- A detachable leg for the right-hand hubs of a 1.6 kg robot. An arm slides it in and out.
- Datum: hub axis, with z = 0 on a steel disc in the hub. The leg points to -y. Seen from outside, the hub turns clockwise to drive forward.
- The hub's slot is 19.1 mm wide up to z = 4.6, then 8.5 mm wide up to the face at z = 8.6. It is closed at y = +5.
- From y = -8 outward the slot opens into a pocket 20 mm wide, where the leg is tipped off the disc.
- Off the hub, the leg stands head down in a cradle on the robot. The cradle's slot has the same widths, and a small magnet in it faces the leg's own.
- The leg must hold itself to the disc by about 5 N.
- It lifts the hub from 32.5 mm above the floor to about 64 mm. The servo stalls at 0.39 N·m.
- Load on one foot: 8 N.
- Room: 69 mm of radius, and 15 mm outward from the hub's face.
- 15 a year, on dry indoor floors.

A straight leg would touch down 56 mm from the axle and ask 8 x 0.056 = 0.45 N·m, more than stall. This one is an arc of 36.5 mm radius, centred 28.7 mm from the axle. It rolls under the load and asks at most 0.23 N·m on the way up. Its tip reaches 65 mm.

The arc is 11 mm wide and 3.2 mm thick. With 8 N at a lever of 34.9 mm, bending gives 279 / 18.8 = 15 MPa. PLA carries that well along its strands, so the leg is printed solid on its side and the strands follow the arc.

The T-head is 18.6 mm wide, 10 high and 4.2 thick, on an 8 mm neck. Ground load presses it into the slot's closed end. Chamfers of 0.8 mm lead it in, and 1.2 mm ones let it tip off the disc. A pocket in its face takes a 6.35 mm magnet, with 0.2 mm of depth for glue. The pole that the cradle's magnet attracts must lie at the open end of this pocket, at z = 0. The wings are printed on supports.

The model, in build123d:

```python
"""Right leg."""

from build123d import *

HEAD_W, HEAD_T, NECK_W, NECK_L, HEAD_TIP = 18.6, 4.2, 8, 4.7, 1.2  # the wings slide under the lip on faces that are printed on support
HEAD_LEAD = 0.8
ROOT_W, ROOT_H, LEG_W, LEG_T, LEG_R = 18, 10, 11, 3.2, 36.5
LEG_CENTRE, LEG_TIP_X = (-6.5, -28), -7.5
MAGNET_D = 6.35
MAGNET_T = 3.175
MAGNET_BED = 0.2  # room for glue under a leg's magnet, which is set flush with the head
ROOT_Z = HEAD_T + NECK_L
UP = (Align.CENTER, Align.CENTER, Align.MIN)


def make_left_leg():
    """The T-head's face, with the magnet, is z = 0; the arc bulges to +x."""
    half, wing = ROOT_H / 2, HEAD_W / 2
    with BuildPart() as head:
        with BuildSketch(Plane.YZ):  # the leg tips over these chamfers when it is peeled off
            Polygon((HEAD_TIP - half, 0), (half - HEAD_TIP, 0), (half, HEAD_TIP), (half, HEAD_T), (-half, HEAD_T), (-half, HEAD_TIP), align=None)
        extrude(amount=wing, both=True)
        with BuildSketch(Plane.XZ) as end:  # lead-in to the pocket
            Rectangle(HEAD_W, HEAD_T, align=(Align.CENTER, Align.MIN))
            chamfer(end.vertices().group_by(Axis.Y)[0], HEAD_LEAD)
        extrude(amount=half, both=True, mode=Mode.INTERSECT)
        with BuildSketch() as face:  # lead-in to the undercut and the cradle
            Rectangle(HEAD_W, ROOT_H)
            chamfer(face.vertices().group_by(Axis.Y)[-1], HEAD_LEAD)
        extrude(amount=HEAD_T, mode=Mode.INTERSECT)
    with BuildPart() as leg:
        with BuildSketch(Plane.XY.offset(ROOT_Z)) as side:
            with Locations(LEG_CENTRE):
                Circle(LEG_R)
                Circle(LEG_R - LEG_T, mode=Mode.SUBTRACT)
            with Locations((LEG_TIP_X, half)):
                Rectangle(2 * LEG_R, 3 * LEG_R, align=(Align.MIN, Align.MAX), mode=Mode.INTERSECT)
            Polygon((-ROOT_W / 2, -half), (ROOT_W / 2 - 2, -half), (ROOT_W / 2 + 4, 1), (ROOT_W / 2 - 2, half), (-ROOT_W / 2, half), align=None)
            fillet(side.vertices().group_by(Axis.X)[0], 1.5)
            fillet([v for v in side.vertices() if -half - 0.1 < v.Y < 1 and v.X > 0], 1.5)
            fillet([v for v in side.vertices() if v.Y < LEG_CENTRE[1] and abs(v.X - LEG_TIP_X) < 0.01], 0.6)
        extrude(amount=LEG_W)
        with Locations((0, 0, HEAD_T)):
            Box(NECK_W, ROOT_H, NECK_L, align=UP)
        add(head.part)
        Cylinder(MAGNET_D / 2 + 0.08, MAGNET_T + MAGNET_BED, align=UP, mode=Mode.SUBTRACT)
    return leg.part


with BuildPart() as leg:
    add(mirror(make_left_leg(), Plane.YZ, mode=Mode.PRIVATE))

result = leg.part
```
